An axial impeller, 58 mm across and turning at 3,200 rpm under water, needs a wall close round its blades to pump well. With the impeller's axis and the tops of four 7.4 mm bosses as datum, the bosses stand at x ±37, y ±18 and take 3.5 mm screws from above; the blades run from 43 to 53 mm up, and an outlet grille of 59.6 mm bore begins at 65 mm, with guard rings of 25 mm radius hanging down to 58.5. Water arrives from all sides below the blades and must not be choked, grit comes with it, and the yearly need is 30,000.

The bore is 60 mm, which leaves 1 mm round the blades: little leakage, with room for shaft play and fine grit. The ring starts 39 mm above the bosses with a flared lip, so the water turns in without a sharp edge. It ends at 64.5 mm, half a millimetre under the grille, which makes the passage nearly continuous without the two parts pressing on each other.

Four separate legs carry the ring and leave the space between them open to the flow. They are tubes with an 8.4 mm bore, so the screws and the driver go straight down inside, and each foot has a 1.5 mm deep socket that centres on its boss.

Ring, flange and legs all draw vertically, so a plain two-part injection mould makes them in one piece. ABS is enough, because the part is shaded and lightly loaded.

The part in OpenSCAD (millimetres):

```openscad
// Pump duct. The impeller's axis stands at x = 0, y = 8, and the tops of the bosses lie at z = 122.

$fn = 96;

FINE_DRAFT = tan(0.6);
CLEAR = 4.2;
BOSS = 7.4;
HEAD = 8.4;
PUMP_Y = 8;
OUTLET_D = 60;
GRILLE_Z = 187;
DUCT_Z = 161;
DUCT_FOOT_Z = 122;
DUCT_LEGS = [for (x = [-37, 37], y = [-18, 18]) [x, PUMP_Y + y]];

r = OUTLET_D / 2;
flange = DUCT_Z + 2.4;

// A round boss or core pin: d across at its tip z1, and wider by the draft toward its root z0.
module post(d, z0, z1, draft = FINE_DRAFT) {
    h = abs(z1 - z0);
    tip = d / 2;
    root = tip + h * draft;
    translate([0, 0, min(z0, z1)])
        cylinder(h = h, r1 = z0 < z1 ? root : tip, r2 = z0 < z1 ? tip : root);
}

module hole(d, z0, z1) {
    post(d, z0, z1, 0);
}

difference() {
    union() {
        translate([0, PUMP_Y, 0])
            rotate_extrude($fn = 192)
                polygon([
                    [r + 3, DUCT_Z],
                    [r + 6, DUCT_Z],
                    [r + 6, flange],
                    [r + 2.7, flange],
                    [r + 2.4, GRILLE_Z - 1.2],
                    [r + 1.8, GRILLE_Z - 0.5],
                    [r + 0.25, GRILLE_Z - 0.5],
                    [r, DUCT_Z + 4],
                    [r + 0.9, DUCT_Z + 1.4]
                ]);
        for (p = DUCT_LEGS)
            translate(p) {
                hole(16, DUCT_Z, flange);
                post(HEAD + 4, DUCT_Z + 1, DUCT_FOOT_Z - 1.5);
            }
    }
    for (p = DUCT_LEGS)
        translate(p) {
            post(HEAD, flange + 0.1, DUCT_FOOT_Z + 2.4);
            hole(CLEAR, DUCT_FOOT_Z - 1, DUCT_FOOT_Z + 3);
            post(BOSS + 0.3, DUCT_FOOT_Z - 2, DUCT_FOOT_Z, 0.15);  // the socket for the boss under the leg
        }
}
```
